- Sits inside a welded steel dust box, under the air inlet. It breaks the jet, which would otherwise hit the filter and stir up settled dust.
- Datum: the inlet's axis, at the underside of the box's roof (2 mm steel sheet).
- Inlet: 25 mm bore, straight down, 52 m³/h at 29 m/s, with silicon dust.
- Filter: a level cylinder, 100 mm in diameter, its axis 101 mm below the roof. It starts 16 mm left of the datum and runs left.
- To change it, the filter is lifted 22 mm and drawn out to the right, under the baffle. Nothing may hang lower than 29 mm.
- Walls: 28 mm to the right, more than 80 mm to front and rear.
- It can't be reached once the box is closed, and must need no care.
- 120 a year.

The filter's way out leaves 29 mm under the roof, and the baffle uses 28 of them. It is a plain angle, laser cut and bent once from 2 mm DC01, the same sheet as the roof, so the two weld well. It is welded along its upper edge and then needs no attention.

The level leg, 40 x 50 mm, lies across the 25 mm jet with room to spare on all sides. The upright leg stands on the left, between inlet and filter, and also hangs the piece from the roof.

The air leaves mostly to front and rear, as the wall on the right is only 8 mm beyond the leg. These two sides open 2 x 38 x 26 = 1,980 mm² against the inlet's 491. So it slows from 29 m/s to about 7 m/s, and starts off level instead of straight down into the dust.

The jet itself pushes with only 1.2 x 0.0144 x 29 = 0.5 N, so stiffness isn't a concern.

The model, in FreeCAD:

```python
"""Dust box baffle. Breaks the jet from the inlet, and keeps it from the filter and the settled dust.

The origin is on the inlet's axis, at the underside of the level leg: 28 mm below the roof's underside. x points right, z up.
"""

import math

import FreeCAD as App
import Part
from FreeCAD import Vector

BOX_T = 2
BAFFLE = (40, 50)
BAFFLE_DROP = 28

x = BAFFLE[0] / 2
y = -BAFFLE[1] / 2
t = BOX_T
r = BOX_T

# Bent sheet: r is the radius inside the bend, r + t outside
bend = Vector(-x + t + r, y, t + r)
middle = Vector(-math.sqrt(0.5), 0, -math.sqrt(0.5))

outside = [bend + Vector(-r - t, 0, 0), bend + middle * (r + t), bend + Vector(0, 0, -r - t)]
inside = [bend + Vector(0, 0, -r), bend + middle * r, bend + Vector(-r, 0, 0)]
top = [Vector(-x + t, y, BAFFLE_DROP), Vector(-x, y, BAFFLE_DROP)]
end = [Vector(x, y, 0), Vector(x, y, t)]

section = Part.Wire([
    Part.LineSegment(top[1], outside[0]).toShape(),
    Part.Arc(*outside).toShape(),
    Part.LineSegment(outside[2], end[0]).toShape(),
    Part.LineSegment(end[0], end[1]).toShape(),
    Part.LineSegment(end[1], inside[0]).toShape(),
    Part.Arc(*inside).toShape(),
    Part.LineSegment(inside[2], top[0]).toShape(),
    Part.LineSegment(top[0], top[1]).toShape(),
])
baffle = Part.Face(section).extrude(Vector(0, BAFFLE[1], 0))

result = baffle
Part.show(result)
```
